Mains plugs work loose. This piece holds one in the front of a power supply and swings aside by hand. Datum: its upright hinge line, at the case's mid-height; mm.

- Hinge: two fixed posts with vertical 2 mm holes, from 12.8 to 19.2 above and below the datum.
- The front panel is 7 behind the hinge line. The case ends 40.3 to its left; stay inside that when parked.
- The plug's centre is 18.5 to the left. Its body ends 21.7 in front of the hinge line and is at most 25 high and 18 wide, as the inlet stands upright; behind it comes a neck of 9 to 10.
- An upright handle of 6 mm rod stands 32 to the right and 26.3 in front, and may serve as a stop.
- It swings at least 80°, stays where it is put, and needs no tool.
- 10,000 a year, in room air.

One piece of hard-drawn stainless 304 wire, 1.5 mm thick, can be hinge, spring and clasp. A wire bender forms it with a single centre-line radius of 1.6 mm, so one tool makes every bend.

The ends turn outward into the posts' holes. The legs run 11.85 mm above and below mid-height, just inside the posts. The 22.2 mm between them is too little to straddle a 25 mm high body, so they pass to the right of it. With the saddle home on a 10 mm neck they clear the corner of an 18 mm wide body by 0.3 mm; on a 9 mm neck they can rest against it. They are formed slightly splayed, so they press on the posts and friction holds the bail in place.

Beyond the legs the wire hooks back into a saddle. Its throat is 8 mm wide and springs over the neck; behind it the saddle widens toward a crossbar 14.5 mm from the outer bend. The legs are 26.5 mm long and set the saddle just past the end of the plug's body.

Parked, the hooked tips rest on the panel. Swung 136° the other way, the bail meets the handle and leaves the inlet open.

The part in CadQuery (millimetres):

```python
"""Bail."""

import math

import cadquery as cq

BAIL_D, BAIL_R, BAIL_END_Z, BAIL_LEG_Z, BAIL_SADDLE_Z = 1.5, 1.6, 18.5, 11.85, 6
BAIL_LEG, BAIL_FINGER, BAIL_HOOK, BAIL_SADDLE = 26.5, 17.8, 7.7, 14.5
BAIL_LEG_WAY = -65
BAIL_FINGER_WAY = -125
BAIL_HOOK_WAY = 160
BAIL_THROAT, BAIL_THROAT_AT = 8, 4  # it springs over the plug's neck


def bail_path():
    def step(length, way):
        return cq.Vector(length * math.cos(math.radians(way)), length * math.sin(math.radians(way)), 0)

    knee = step(BAIL_LEG, BAIL_LEG_WAY)
    knuckle = knee + step(BAIL_FINGER, BAIL_FINGER_WAY)
    tip, saddle = knuckle + step(BAIL_HOOK, BAIL_HOOK_WAY), knuckle - step(BAIL_SADDLE, BAIL_FINGER_WAY)
    upper = [(0, 0, BAIL_END_Z), (0, 0, BAIL_LEG_Z)] + [(p.x, p.y, BAIL_LEG_Z) for p in (knee, knuckle, tip)]
    throat = knuckle - step(BAIL_THROAT_AT, BAIL_FINGER_WAY)
    upper += [(p.x, p.y, (BAIL_THROAT + BAIL_D) / 2 if p is throat else BAIL_SADDLE_Z) for p in (tip, knuckle, throat, saddle)]
    return upper + [(x, y, -z) for x, y, z in upper[::-1]]


points = bail_path()
d = BAIL_D
radius = BAIL_R

path = cq.Wire.makePolygon([cq.Vector(*p) for p in points]).fillet(radius)

result = cq.Workplane("XY", origin=points[0]).circle(d / 2).sweep(path)
```
